- Sole bearing of a short drive shaft in a pool cleaner's side; 60,000 a year.
- Depths are from the housing's outer face.
- Housing: a seat of 32.85 mm at the face, 32.65 mm at 9 mm depth, then a step to 31 mm. A wall from 39.5 to 42.5 mm depth has an 18.3 mm hole. A cover later overlaps the upper part of the outer face, about 0.3 mm off it; the rest stays open.
- Shaft: 12 mm at the outer face, 12.8 mm at 42 mm depth. A 15 mm thrust collar begins at 43 mm depth. The shaft is already in place, and its outer end passes 12 mm.
- Loads with the wheel jammed: 220 N on the shaft 14 mm outside the face, and 60 N on a gear 25 mm beyond the inner end.
- About 210 rpm, under water, with grit and no grease.
- It must sit without rattle in moulded bores that vary.

Loads act beyond both ends of this bearing, so length is worth more than diameter. One acetal sleeve, 42.7 mm long, carries both journals. A jammed wheel then loads the outer end with 220 × (42.7 + 14)/42.7, about 290 N; a short bush would multiply that. Acetal runs wet without grease and keeps its clearance.

The bore tapers from 13.0 to 12.2 mm. That gives 0.2 mm of play at each journal and lets a single core pull out. The inner end stands 0.3 mm from the shaft's collar and takes its thrust.

Outside, an 18 mm sleeve fits the deep hole and a 32.4 mm flange fits the outer seat, ending flush with the housing. The flange is dished to a 2.6 mm disc with a rim, which avoids a thick lump.

Six small crush ribs on the sleeve and six on the rim, 0.25 mm high, take up the variation in the moulded bores. The gap round the bush is 0.13 mm a side and the bush's taper hides 0.01 mm of each rib, so they bite 0.11 mm a side, and still 0.06 mm in a bore 0.1 mm over size. Ribs of 0.17 mm would bite only 0.03 mm a side, and that bore would leave the bush 0.04 mm loose. Each rib comes to an edge, so that it crushes rather than spreads the housing. All of it lies in one mould half.

The model, in CadQuery:

```python
"""Right bush."""

import math
import cadquery as cq

DRAFT = 0.65
WALL = 3
PLAY = 0.2  # on the diameter of a wet plain bearing
DRIVE_HUB_END = 60.6
HALF_SHAFT_D = 12
COLLAR_W = 1.9
INNER_JOURNAL_D = 12.8
BODY_X = 105.5
NOSE_R = 19
BUSH_W = 9
SLEEVE_D = 18
BUSH_RIBS = 6
BUSH_X = DRIVE_HUB_END + COLLAR_W + 0.3
BUSH_L = BODY_X - BUSH_X


def lean(depth, angle=DRAFT):
    return abs(depth) * math.tan(math.radians(angle))


BUSH_D = 2 * (NOSE_R - WALL) + 0.4


def make_right_bush():
    """From its inner end: a sleeve for both journals of the right shaft, and a dished flange that ends flush with the body's side"""
    sleeve, rim, dish = SLEEVE_D / 2, BUSH_D / 2, BUSH_L - BUSH_W
    bush = (
        cq.Workplane("XZ")
        .polyline([
            ((INNER_JOURNAL_D + PLAY) / 2, 0),
            (sleeve - 0.5, 0),
            (sleeve, 0.6),
            (sleeve + lean(BUSH_L - 3.2), BUSH_L - 2.6),
            (rim - 2.5, BUSH_L - 2.6),
            (rim - 2.3, dish),
            (rim - 0.5, dish),
            (rim, dish + 0.6),
            (rim + lean(BUSH_W - 0.6), BUSH_L),
            ((HALF_SHAFT_D + PLAY) / 2, BUSH_L),
        ])
        .close()
        .revolve(360, (0, 0, 0), (0, 1, 0))
    )
    for r, start, end in ((sleeve, 0.6, BUSH_L - 2), (rim, dish + 0.6, BUSH_L)):  # crush ribs, which come to an edge
        crest = r + 0.25
        tops = [(r - 0.1, start), (crest, start + 0.6), (crest + lean(end - start - 0.6), end)]  # a lead-in, then the rib at full height
        for (top, z), (next_top, next_z) in zip(tops, tops[1:]):
            section = cq.Wire.makePolygon(
                [cq.Vector(top - 0.5, -0.5, z), cq.Vector(top, 0, z), cq.Vector(top - 0.5, 0.5, z)],
                close=True,
            )
            rib = cq.Workplane(obj=cq.Solid.extrudeLinear(section, [], cq.Vector(next_top - top, 0, next_z - z)))
            for i in range(BUSH_RIBS):
                bush = bush.union(rib.rotate((0, 0, 0), (0, 0, 1), i * 360 / BUSH_RIBS))
    return bush


result = make_right_bush()
```
